- What it does: closes the gearbox that drives a floor robot's brush roller, and supports the free end of its intermediate gear pin.
- Measure from the motor shaft, along the line of shafts, and outward from the motor's mounting face.
- Gear case: flat open rim at 12.4 mm. Its outline is drawn round three circles: radius 12.8 mm at 0, 18.3 mm at 20.4 and 12.7 mm at 36.
- Screw points for 2.2 mm screws at (-15.5, 0), (11, 19.3) and (48, 10.5) mm.
- Pin: steel, 3 mm, at 20.4 mm; its end stands at 12.9 mm and has a 0.3 mm chamfer.
- The gear on that pin ends at 10.2 mm and must not wander outward.
- Load on this end of the pin: about 7 N when the roller jams.
- Greased inside, dust and hair outside.
- 150,000 a year.

Seven newtons is little, so a flat ABS plate 1.6 mm thick is enough. Moulding gives it the outline, three screw ears and the pin's seat in one step.

The pin ends only 0.5 mm beyond the rim, too little for a hold in the plate itself. A boss 6 mm in diameter therefore reaches inward to 10.3 mm. It takes in 2.6 mm of the pin and, less 0.3 mm each for the lead-in and the pin's chamfer, grips 2.0 mm, with a pressure of 7/(3 × 2.0) = 1.2 MPa, still little for ABS. Its end face stands 0.1 mm from the gear and keeps it in place, without a washer.

The seat is 2.97 mm, a light press on the 3 mm pin, and has a lead-in so that the cover finds the pin by itself. It is blind: 0.2 mm stays free beyond the pin, and 0.9 mm of plate closes it against grease and hair.

The outer face is flat. The ears have 2.5 mm clearance holes for the 2.2 mm screws.

CAD program (CadQuery, mm):

```python
"""Roller gear cover."""

import math
import cadquery as cq

THIN = 1.6
CLEAR_S = 2.5
TIGHT = 0.03
ROLLER_TRAIN = 0.8, [(12, 39), (14, 25)]
DRIVE_SPLIT = 12.4
DRIVE_EARS = [(-15.5, 0), (11, 19.3), (48, 10.5)]


def stations(train):
    """Where the shafts of a train lie, from the motor's."""
    module, stages = train
    return [module * sum(map(sum, stages[:k])) / 2 for k in range(len(stages) + 1)]


def drive_outline():
    """The outline drawn tight round the three gears."""
    xs = stations(ROLLER_TRAIN)
    r0, r1, r2 = 12.8, 18.3, 12.7
    # Directions from the gear centres to where the straight sides touch
    a = math.acos((r0 - r1) / (xs[1] - xs[0]))
    b = math.acos((r1 - r2) / (xs[2] - xs[1]))
    x0, y0 = xs[0] + r0 * math.cos(a), r0 * math.sin(a)
    x1, y1 = xs[1] + r1 * math.cos(a), r1 * math.sin(a)
    x2, y2 = xs[1] + r1 * math.cos(b), r1 * math.sin(b)
    x3, y3 = xs[2] + r2 * math.cos(b), r2 * math.sin(b)
    return (
        cq.Workplane("XY", origin=(0, 0, DRIVE_SPLIT))
        .moveTo(x0, y0)
        .lineTo(x1, y1)
        .threePointArc((xs[1], r1), (x2, y2))
        .lineTo(x3, y3)
        .threePointArc((xs[2] + r2, 0), (x3, -y3))
        .lineTo(x2, -y2)
        .threePointArc((xs[1], -r1), (x1, -y1))
        .lineTo(x0, -y0)
        .threePointArc((xs[0] - r0, 0), (x0, y0))
        .close()
    )


def drive_ear(x, y):
    dx, dy = (20 - x) * 0.15, -y * 0.2
    return (
        cq.Workplane("XY", origin=(x + dx / 2, y + dy / 2, DRIVE_SPLIT))
        .slot2D(math.hypot(dx, dy) + 5.2, 5.2, math.degrees(math.atan2(dy, dx)))
        .extrude(THIN)
    )


pin = stations(ROLLER_TRAIN)[1]

cover = drive_outline().extrude(THIN)
for ear in DRIVE_EARS:
    cover = cover.union(drive_ear(*ear))

boss = cq.Workplane("XY", origin=(pin, 0, 10.3)).circle(6 / 2).extrude(DRIVE_SPLIT - 10.3)
cover = cover.union(boss)

# Plain bore with a lead-in at its mouth
lead = 0.3
seat_r = (3 - TIGHT) / 2
seat = (
    cq.Workplane("XZ", origin=(pin, 0, 0))
    .polyline([(0, 10.3), (seat_r + lead, 10.3), (seat_r, 10.3 + lead), (seat_r, 13.1), (0, 13.1)])
    .close()
    .revolve(360, (0, 0), (0, 1))
)
cover = cover.cut(seat)

holes = (
    cq.Workplane("XY", origin=(0, 0, DRIVE_SPLIT))
    .pushPoints(DRIVE_EARS)
    .circle(CLEAR_S / 2)
    .extrude(THIN)
)
cover = cover.cut(holes)

result = cover
```
